The printing head of a screen printing machine is raised by hand for thick boards. A cross shaft runs through the machine, and the operator turns it from either side.

- Shaft: 12.7 mm diameter, 36 mm above the deck. It ends 40 mm outside the base's side face, which is flush with the deck's edge.
- A flat on the shaft, 10 mm long and 5 mm from the axis, is centred 20 mm outside that face.
- One turn lifts 1.8 kN by 0.8 mm. With an efficiency of 0.2 that takes 1.8 kN x 0.8 mm / (2π x 0.2) = 1.15 N m.
- The full range is 125 turns, often with inky fingers.
- The wheel may stand out 100 mm from the side face. The shaft's end must not be exposed.
- It must come off for service.
- Two per machine, 400 a year.

Inky fingers slip on a round rim, so the wheel has three lobes to push against. They reach 48 mm from the axis, which makes the force 1.15 / 0.048 = 24 N. The flats between them are 30 mm from the axis.

The lobes sweep lower than the deck, since the shaft is only 36 mm above it. A hub of 30 mm diameter and 16 mm length therefore holds them 28 mm outside the base, which also leaves room for fingers. The grip is 24 mm thick, with its outer edge rounded to 3 mm.

The 12.8 mm bore is blind and 30 mm deep. It takes 28 mm of shaft, and 10 mm of metal covers the end. An M6 set screw through the hub presses on the shaft's flat, so the wheel can't slip round and comes off with one key.

I mill it from 6061 plate, hub side first, and paint it. At 400 a year a mould isn't needed.

The model, in build123d:

```python
"""Handwheel."""

from functools import cache
from build123d import *

X = Vector(1, 0, 0)
Z = Vector(0, 0, 1)
ORIGIN = [(0, 0, 0)]
CUT = Mode.SUBTRACT
INCH = 25.4
PLAY = 0.1
CROSS_SHAFT_D = INCH / 2
HANDWHEEL_R = 48


def spots(points, way=Z, frame=Location()):
    """A place at each point of the frame, with its z along way."""
    return [frame * Location(Plane(Vector(point), z_dir=way)) for point in points]


def boss(d, points, way, length, mode=Mode.ADD):
    with Locations(*spots(points, way)):
        Cylinder(d / 2, length, align=(Align.CENTER, Align.CENTER, Align.MIN), mode=mode)


def drill(d, points, way, depth):
    boss(d, points, way, depth, CUT)


@cache
def make_handwheel():
    """Three lobes. x = 0 is the hub's open end, 12 mm outside the base's side face, and x points outward along the shaft's axis."""
    with BuildPart() as wheel:
        with BuildSketch(Plane.YZ.offset(16)) as lobes:
            RegularPolygon(HANDWHEEL_R + 12, 3, rotation=90)
            fillet(lobes.vertices(), 12)
        extrude(amount=24)
        fillet(wheel.edges().group_by(Axis.X)[-1], 3)
        boss(30, ORIGIN, X, 16)
        drill(CROSS_SHAFT_D + PLAY, ORIGIN, X, 30)
        drill(6, [(8, 0, 0)], Z, 15)
    return wheel.part


result = make_handwheel()
```
